- Seals the joint between a robot's removable dust bin and the short duct below it, through which a dock sucks the bin empty.
- Datum: the middle of the duct's flat upper rim. The duct's opening is 41 x 21 mm with 8.5 mm corners, and its rim is about 3 mm wide.
- The bin's flat underside comes to rest 2.25 mm above the rim.
- The surrounding hole in the floor is 47.8 x 27.8 mm.
- A rubber flap of 38 x 19.6 mm hangs under the bin, inside the opening, and must swing down freely.
- The bin is held down only lightly: this seal may push back with 5 N at most.
- It must hold against about 15 kPa of suction, with dust passing, and recover each time the bin is taken out.
- One per robot, 300,000 a year.

Little closing force is available, so the seal has to be soft: foam, cut from sheet with a steel-rule die. A flat ring needs no mould.

The gap is 2.25 mm and the ring is 3 mm thick, so it is squeezed by 0.75 mm, or 25%. That takes up small errors in the bin's height and still lets the foam recover.

The ring is 3 mm wide. Its inside follows the duct's 41 x 21 mm opening, which leaves the flap 0.7 mm at its long edges and 1.5 mm at its ends. Outside it measures 47 x 27 mm, 0.4 mm from the hole's edge all round.

Its area is about 356 mm². A soft grade that needs some 12 kPa at 25% squeeze pushes back with 0.012 x 356 = 4.3 N, within the 5 N allowed. The grade and its grip under suction are to be tested. The ring is glued to the duct's rim, so it stays there when the bin comes out.

The part in CadQuery (millimetres):

```python
"""Emptying gasket. Stands on the duct's rim, and reaches through the hole in the floor to the bin."""

import cadquery as cq

EMPTYING_DUCT = (41, 21)
EMPTYING_SEAL = (3, 3, 0.75)
EMPTYING_CORNER = 8.5


def emptying_prism(height, grow=0):
    return (
        cq.Workplane("XY")
        .rect(EMPTYING_DUCT[0] + 2 * grow, EMPTYING_DUCT[1] + 2 * grow)
        .extrude(height)
        .edges("|Z")
        .fillet(EMPTYING_CORNER + grow)
    )


result = emptying_prism(EMPTYING_SEAL[1], EMPTYING_SEAL[0]).cut(emptying_prism(EMPTYING_SEAL[1]))
```
